A gripper closes two identical fingers on a part, the second turned half a turn about the gripper's axis; 1,600 are needed a year. Take x = 0 as the plane where they meet, y = 0 as the axis, and z = 0 as the top of the steel slider that carries this finger. The slider is 4.96 wide, centred on y = -9.5, and ends at x = 9.5. It has M2.5 threads at x = -3.25 and 6.75 and a 2 mm dowel at x = 1.75. The body's face lies 2 below, and in x the finger must stay under 12.5 so that it never overhangs the body when open. Parts are held about 30 up, with 50 N across the pad. The tip may be pushed down with 150 N. Hirers swap and knock these fingers.

Because the slider runs 9.5 beside the axis, the finger needs a foot that reaches sideways to it. A groove 5.06 wide and 1.5 deep straddles the slider and, with the dowel, fixes the position; the two screws only clamp. Under 150 N at the tip they share 150 x 7/2.5 = 420 N.

The leg stands 4.5 back from the closing plane and cranks forward to a pad 12 wide. That setback leaves room for a thin rib between leg and foot: when shut, each rib ends 0.5 short of the opposite leg. The foot's slanted corner clears that leg too.

At the top of the foot the grip bends the leg with 50 x 26 = 1,300 N mm. A section of 12 x 5.5 sees 22 MPa, which suits 6061-T6. It is milled from both sides and from below, then hard anodised against wear. The dowel's hole is plugged for that: a coat 0.025 thick would close it from 2.02 to 1.995, and the pin measures at least 2.002, so the finger would not slide on. Plugged, the hole stays bare at 2.02 and clears the thickest pin, 2.008, by 0.012. The tip's corners are rounded to 2.

The model, in FreeCAD:

```python
"""Finger. z = 0 is the foot's underside, 1.5 below the slider's top. The pad lies on x = 0 and looks along -x; the foot reaches over the slider at -y."""

import math
import FreeCAD as App
import Part
from FreeCAD import Vector

CLEARANCE = {2: 2.2, 2.5: 2.9, 3: 3.4}
JAW_DOWEL_HOLE = 2.02  # plugged for hard anodising, which would close it to 1.995; the pin is 2.002 to 2.008
SLOT_Y = 9.5
NECK_W = 5
RACK_PLAY = 0.04  # the slider is this much narrower than its slot in the gripper's body as milled; hard anodising the slot takes 0.025 of it
RACK_NECK = NECK_W - RACK_PLAY
JAW_X = 1.75
JAW_PITCH = 10
JAW_SCREWS = [JAW_X - JAW_PITCH / 2, JAW_X + JAW_PITCH / 2]
FINGER_H, FINGER_W, FINGER_T, LEG_T, PAD_H = 42.5, 12, 5, 5.5, 21.5
CRANK, CRANK_ANGLE, SHOULDER_Z, BEND_R, TIP_R, FINGER_EDGE = 4.5, 30, 23, 5, 2, 0.4
RIB_T, RIB_H, RIB_END, RIB_R = 2, 8, -4, 3.5
FOOT_H, FOOT_END, FOOT_Y, FOOT_R, FOOT_SLANT = 5.5, -6.5, 14, 1.5, 40
SADDLE_W, SADDLE_DEPTH = RACK_NECK + 0.1, 1.5
FINGER_BACK = CRANK + LEG_T


def prism(points, direction):
    face = Part.Face(Part.makePolygon(points + points[:1]))
    return face.extrude(direction)


def bore(d, depth, top):
    """A hole into the face at top."""
    return Part.makeCylinder(d / 2, depth, top, Vector(0, 0, -1))


def finger_outline():
    """Corners (x, z) of pad, crank and leg, from the inner heel round to the tip and back."""
    slope, pad = math.tan(math.radians(CRANK_ANGLE)), FINGER_H - PAD_H
    return [(CRANK, 0), (FINGER_BACK, 0), (FINGER_BACK, SHOULDER_Z - (FINGER_BACK - FINGER_T) / slope), (FINGER_T, SHOULDER_Z),
            (FINGER_T, FINGER_H), (0, FINGER_H), (0, pad), (CRANK, pad - CRANK / slope)]


half, corners = FINGER_W / 2, finger_outline()
slant_y = half + (RIB_END - FOOT_END) / math.tan(math.radians(FOOT_SLANT))

plan = [(FOOT_END, -FOOT_Y), (FINGER_BACK, -FOOT_Y), (FINGER_BACK, FINGER_EDGE - half), (RIB_END, FINGER_EDGE - half),
        (RIB_END, -half), (FOOT_END, -slant_y)]
foot = prism([Vector(x, y, 0) for x, y in plan], Vector(0, 0, FOOT_H))
foot = foot.makeFillet(FOOT_R, [e for e in foot.Edges if e.BoundBox.ZLength > 1 and e.CenterOfMass.y < -FOOT_Y + 1e-3])
foot = foot.makeChamfer(FINGER_EDGE, [e for e in foot.Edges if e.CenterOfMass.z > FOOT_H - 1e-3 and e.CenterOfMass.y < -SLOT_Y])

blade = prism([Vector(x, -half, z) for x, z in corners], Vector(0, FINGER_W, 0))
blade = blade.makeFillet(BEND_R, [e for e in blade.Edges if e.BoundBox.YLength > 1 and 1 < e.CenterOfMass.z < FINGER_H - 1])

rib_points = [Vector(x, -half, z) for x, z in [
    (CRANK - RIB_R, RIB_H), (RIB_END, RIB_H), (RIB_END, 0), (CRANK, 0), (CRANK, RIB_H + RIB_R)]]
arc_middle = Vector(CRANK - RIB_R + RIB_R * math.sqrt(0.5), -half, RIB_H + RIB_R - RIB_R * math.sqrt(0.5))
rib_edges = [Part.LineSegment(a, b).toShape() for a, b in zip(rib_points, rib_points[1:])]
rib_edges.append(Part.Arc(rib_points[-1], arc_middle, rib_points[0]).toShape())
rib = Part.Face(Part.Wire(rib_edges)).extrude(Vector(0, RIB_T, 0))
finger = blade.fuse(rib).removeSplitter()

across = [e for e in finger.Edges if e.BoundBox.YLength < 1e-3 and e.BoundBox.ZLength < 1e-3]
finger = finger.makeFillet(TIP_R, [e for e in across if e.CenterOfMass.z > FINGER_H - 1e-3
                                   or (e.CenterOfMass.z < 1e-3 and e.CenterOfMass.y > half - 1e-3)])  # both corners of the tip, and the free heel
sides = [e for e in finger.Edges if abs(abs(e.CenterOfMass.y) - half) < 1e-6 and e.BoundBox.ZMax > RIB_H + 1e-3]
finger = finger.makeChamfer(FINGER_EDGE, [e for e in sides if e.BoundBox.ZLength > 1e-3])

finger = finger.fuse(foot).removeSplitter()
saddle = Part.makeBox(4 * FINGER_BACK, SADDLE_W, SADDLE_DEPTH,
                      Vector(-2 * FINGER_BACK, -SLOT_Y - SADDLE_W / 2, 0))  # the foot straddles the slider
finger = finger.cut(saddle)
for x in JAW_SCREWS:
    finger = finger.cut(bore(CLEARANCE[2.5], FOOT_H, Vector(x, -SLOT_Y, FOOT_H)))
finger = finger.cut(bore(JAW_DOWEL_HOLE, FOOT_H, Vector(JAW_X, -SLOT_Y, FOOT_H)))

result = finger.removeSplitter()
Part.show(result)
```
